An induction heater carries bearings and gears on a loose bar, which closes the magnetic path between two upright poles. This bar serves the smallest bores.

- It passes every bore from 30 mm up. The work weighs up to 4 kg and hangs on the bar between the poles.
- It rests by its weight on two pole faces, 200 mm between centres. Each is 45 mm long in the bar's direction and 50 mm across, and both are ground in one plane within 0.02 mm. Any gap costs current and hums.
- It carries 50 Hz flux along its length. The controller limits the current when the bar saturates.
- Work reaches 200 °C and drips oil.
- Between jobs it is stowed in a space 248 mm long, 37 mm wide and 34 mm high.
- 500 a year, with no money for shaped dies.

A square bar must pass the bore by its diagonal, so 30 mm admits at most 30/1.414 = 21.2 mm. I chose 20 mm: the diagonal is 28.3 mm and leaves 1.7 mm for paint and easy threading. The length of 245 mm covers both pole faces to their outer edges.

Solid iron would carry eddy currents at 50 Hz. The bar is therefore a stack of 0.35 mm electrical steel strips, sheared and punched. They stand on edge, so every sheet touches both poles.

Four cross holes of 4.1 mm, countersunk to 8 mm at both ends, take flush rivets, so the hot stack doesn't depend on resin. Two lie over the poles. The other two, 33 mm from the middle, hold the outermost sheets, on whose upper edges the work hangs.

The underside is ground flat within 0.02 mm and stays bare; the rest takes heat-resistant paint. Strength decides nothing: 39 N × 200 mm/4 over 1,333 mm³ gives 1.5 MPa.

The part in CadQuery (millimetres):

```python
"""Small yoke."""

import cadquery as cq

POLE_X = 100
POLE_W = 45
CORE_L = 2 * POLE_X + POLE_W
SMALL_YOKE = 20  # in the store
YOKE_RIVET = 4
RIVET_PLAY, RIVET_HEAD = 0.1, 2  # on the hole, and the head in diameters
YOKE_RIVET_X = (-POLE_X, -33, 33, POLE_X)  # the inner two hold the outer sheets where the work hangs


def yoke_stack(size):
    return cq.Workplane("XY").box(CORE_L, size, size, centered=(True, True, False))


size = SMALL_YOKE
d = YOKE_RIVET
rivets = [(x, 0) for x in YOKE_RIVET_X]

result = (
    yoke_stack(size)
    .faces("<Y")
    .workplane(centerOption="CenterOfBoundBox")
    .pushPoints(rivets)
    .cskHole(d + RIVET_PLAY, RIVET_HEAD * d, 90)
    .faces(">Y")
    .workplane(centerOption="CenterOfBoundBox")
    .pushPoints(rivets)
    .cskHole(d + RIVET_PLAY, RIVET_HEAD * d, 90)
)
```
